- Main span of a robot's upper arm, between two end fittings that are already designed.
- Datum: the face against the shoulder fitting. The elbow fitting's face lies 391 mm away.
- Each fitting is 108 mm across at its face, and the tube must run flush with it. Its spigot enters 35 mm and is 102.44 mm in diameter.
- Each spigot has a 3 mm pin hole 7 mm from its face. The two holes lie in one line along the arm and set the joints parallel.
- A 10 kg load hangs up to 1,260 mm beyond the datum face. Bending of this piece may let it sag 0.6 mm at most.
- Peak moment is 330 N m, in bending or in twist.
- A 6.5 mm wire bundle runs inside.
- Oil mist, IP54. 4,000 a year.

Sag decides this part, not strength. A 108 by 3 mm extrusion in 6061-T6 has a second moment of area of 1.36 million mm⁴, and lets the load sag 0.47 mm. It is sawn to length, faced, machined at its ends and left bare.

The extruded bore of 102 mm is neither round nor exact enough for glue. Each end is therefore bored to 102.6 mm for 36 mm, which leaves an even 0.08 mm of adhesive round the spigot and 1 mm spare at its tip. The bond area is about 10,800 mm², so 330 N m of twist shears it at 0.6 MPa.

The wall left at the seats is 2.7 mm. There 330 N m bends it to 14 MPa, and even three times that at the pin hole stays far below yield. A small chamfer at each mouth leads the spigot in. The two 3 mm holes pass through one wall only, 7 mm from each end.

CAD program (OpenSCAD, mm):

```openscad
// Upper arm tube.

$fn = 96;

UPPER_ARM = 612;
LARGE_PORT = 82;
MEDIUM_PORT = 64;
UPPER_TUBE = [54, 3];
SPIGOT = 35;
TUBE_SEAT = 0.3;
// a pin through tube and spigot keeps the arm's axes parallel while the glue sets
CLOCK_PIN_D = 3;
CLOCK_PIN_L = 6;
CLOCK_PIN_Z = 7;
SHOULDER_END = 42;
ELBOW_END = 33;
UPPER_TUBE_LENGTH = UPPER_ARM - LARGE_PORT - MEDIUM_PORT - SHOULDER_END - ELBOW_END;

module tube_section(tube, length) {
    r = tube[0];
    bore = r - tube[1];
    seat = bore + TUBE_SEAT;
    depth = SPIGOT + 1;
    chamfer = 0.3;
    polygon([
        [seat + chamfer, 0], [r, 0], [r, length], [seat + chamfer, length],
        [seat, length - chamfer], [seat, length - depth], [bore, length - depth - 1],
        [bore, depth + 1], [seat, depth], [seat, chamfer]
    ]);
}

tube = UPPER_TUBE;
length = UPPER_TUBE_LENGTH;

difference() {
    rotate_extrude($fn = 360)
        tube_section(tube, length);
    for (z = [CLOCK_PIN_Z, length - CLOCK_PIN_Z])
        translate([tube[0], 0, z])
            rotate([0, 90, 0])
                cylinder(d = CLOCK_PIN_D, h = 2 * CLOCK_PIN_L, center = true);
}
```
